The middle gear of a two-stage reducer for a sweeping brush, 50,000 a year. The reducer must turn 31.4 motor revolutions into one.

Datum: the lower of two 5 mm bosses, between which the gear turns on a fixed 2 mm steel pin. The upper boss is 6.9 mm above it.

- Motor pinion: brass, module 0.5, 10 teeth, shifted out by 0.3 module, 16.5 mm from the pin, from 2.2 to 7.2 mm high.
- Output wheel: nylon, module 0.5, 56 teeth, shifted in by 0.3 module, 16.5 mm away on the opposite side, from 0.1 to 3.1 mm high.
- Above the output wheel its 3.8 mm journal rises past this gear.
- Pressure angle 20°.
- Brush: 150 rpm, 0.03 N m, 0.12 N m when it jams.
- Light grease at most, some dust, and low noise.

A ratio of 31.4 is 5.6 twice, so this gear joins a 56-tooth wheel to a 10-tooth pinion. I mould both as one piece in acetal, which runs well against brass, nylon and the steel pin.

A jam puts 0.12 / 0.014 = 8.6 N on the small teeth. Over 3 mm of contact, with a form factor of 0.3, that is 8.6 / (3 x 0.5 x 0.3) = 19 MPa, which acetal bears.

The pinion is shifted out by 0.3 module, which thickens its roots and reduces undercut; the wheel is shifted in to keep the centres at 16.5 mm. Its tip radius of 14.35 mm passes the output journal with 0.25 mm to spare.

The bore is 2.15 mm, leaving 0.95 mm of wall under the pinion's teeth. The gear is 6.6 mm long and floats by 0.3 mm. Between hub and rim the 3 mm wheel thins to a 2 mm web. The gate lies on the rim, clear of both bosses.

CAD program (build123d, mm):

```python
"""Brush cluster, drawn upside down: z = 0 is the wheel's face that lies under the upper boss; in the reducer the pinion points down."""

from math import acos, cos, pi, radians, sin, tan
from build123d import *

THIN = 2
DRAFT = 0.6  # degrees
SIDES = (-1, 1)  # left, right
PIN_FREE = 2.15
SHIFT, BACKLASH = 0.3, 0.12  # in modules
BRUSH_STAGE = (0.5, 10, 56)
BRUSH_FACE = 3
BRUSH_CLUSTER = 6.6


def dots(diameter, *spots):
    with BuildSketch() as sketch:
        with Locations(*(spots or [(0, 0)])):
            Circle(diameter / 2)
    return sketch.sketch


def band(r0, r1, centre=(0, 0)):
    return dots(2 * r1, centre) - dots(2 * r0, centre)


def teeth(module, count, shift=SHIFT):
    """A 20 degree involute gear. A pinion (shifted out) has a tooth on +x, a wheel (shifted in) a gap."""
    angle, pitch = radians(20), module * count / 2
    base, tip, root = pitch * cos(angle), pitch + module * (1 + shift), pitch - module * (1.25 - shift)
    start = max(root, base)

    def flank(r):
        roll = acos(min(1, base / r))
        return (pi / 2 + 2 * shift * tan(angle) - BACKLASH) / count + tan(angle) - angle - tan(roll) + roll

    def at(r, a):
        return r * cos(a), r * sin(a)

    edges, step = [], 2 * pi / count
    for k in range(count):
        mid = (k + 0.5 * (shift < 0)) * step
        for way in SIDES:
            edges.append(Edge.make_three_point_arc(*(at(r, mid + way * flank(r)) for r in (start, 0.6 * start + 0.4 * tip, tip))))
            if start > root:
                edges.append(Edge.make_line(at(root, mid + way * flank(start)), at(start, mid + way * flank(start))))
        edges.append(Edge.make_line(at(tip, mid - flank(tip)), at(tip, mid + flank(tip))))
        edges.append(Edge.make_line(at(root, mid + flank(start)), at(root, mid + step - flank(start))))
    with BuildSketch() as sketch:
        add(Face(Wire(edges)))
    return sketch.sketch


def drafted(sketch, z0, z1, draft=DRAFT, on=Plane.XY):
    """The sketch extruded from z0 to z1, narrowing on the way."""
    solids = [Solid.extrude(face, (0, 0, z1 - z0)) for face in sketch.faces()]
    if draft:
        walls = [[face for face in solid.faces() if abs(face.normal_at().Z) < 0.5] for solid in solids]
        solids = [solid.draft(faces, Plane.XY, draft if z1 > z0 else -draft) for solid, faces in zip(solids, walls)]
    return on.offset(z0) * Part(Compound(solids).wrapped)


def pad(sketch, z0, z1, draft=DRAFT, on=Plane.XY):
    add(drafted(sketch, z0, z1, draft, on))


def cut(sketch, z0, z1, draft=DRAFT, on=Plane.XY):
    add(drafted(sketch, z0, z1, draft, on), mode=Mode.SUBTRACT)


def toothed_wheel(module, count, z0, z1, hub):
    """Rim, hub and a web in the middle."""
    pad(teeth(module, count, -SHIFT), z0, z1, 0)
    for face, floor in ((z0, (z0 + z1 - THIN) / 2), (z1, (z0 + z1 + THIN) / 2)):
        cut(band(hub / 2, module * (count / 2 - 1.6) - 1.8), face, floor, 0)


driven = BRUSH_STAGE
driving = BRUSH_STAGE
face = BRUSH_FACE
length = BRUSH_CLUSTER

with BuildPart() as gear:
    toothed_wheel(driven[0], driven[2], 0, face, driving[0] * (driving[1] + 3))
    pad(teeth(*driving[:2]), face, length, 0)
    cut(dots(PIN_FREE), 0, length, 0)

result = gear.part
```
